This part roofs the rear of a welded aluminium hull behind its round deck, and bears 15 bar from inside with about 110 MPa allowed, as there is no heat treatment after welding. From the deck's centre, the deck's rim has a radius of 290 mm, the rear wall's inner face lies 348 mm behind, and the side walls, 19 mm thick and 400 mm apart outside, support it from below. Threaded bosses are welded on top: four for M16 aerial couplers, 332 mm behind and 116 and 166 mm to each side, whose taps run right through, and one on the centre line, 322 mm behind, for a stop button whose M30 body reaches 3.5 mm below its boss. 60 a year.

The plate is a crescent, 58 mm deep in the middle and widest near its outer corners. The largest circle that fits there between rim, rear wall and side wall is 87 mm across. Taken as a clamped strip of that width, 9.53 mm plate sees 1.5 × 87² / (2 × 9.53²) = 63 MPa. Plate of 6.35 mm would see 141 MPa, over the limit.

It is laser-cut from 6061, which puts the curved edge and all five holes in place in one pass. The four aerial holes are 18 mm, so an M16 tap runs out freely. The stop button's hole is 33 mm and clears the M30 body that dips into it. All threads stay in the bosses, as this plate is too thin for them.

The two outer top edges are broken by 0.5 mm, because hands reach them.

CAD program (OpenSCAD, mm):

```openscad
// Rear roof.

$fn = 96;

EDGE = 0.5;
END_WALL = 19.05;
ROOF = 9.53;
REAR = 367;
UPPER = 200;
REAR_IN = REAR - END_WALL;
DECK_R = 290;
ENTRY_WAY = 18;
STOP_Y = 322;
STOP_WAY = 33;
AERIAL_X = [-166, -116, 116, 166];
AERIAL_Y = 332;

eps = 0.01;

module slab() {
    translate([0, REAR_IN, 0])
        rotate([90, 0, 0])
            linear_extrude(REAR_IN)
                polygon([
                    [-UPPER, 0],
                    [UPPER, 0],
                    [UPPER, ROOF - EDGE],
                    [UPPER - EDGE, ROOF],
                    [-UPPER + EDGE, ROOF],
                    [-UPPER, ROOF - EDGE]
                ]);
}

module roof() {
    difference() {
        slab();
        translate([0, 0, -eps])
            linear_extrude(ROOF + 2 * eps) {
                circle(DECK_R, $fn = 720);
                for (x = AERIAL_X)
                    translate([x, AERIAL_Y])
                        circle(ENTRY_WAY / 2);
                translate([0, STOP_Y])
                    circle(STOP_WAY / 2);
            }
    }
}

roof();
```
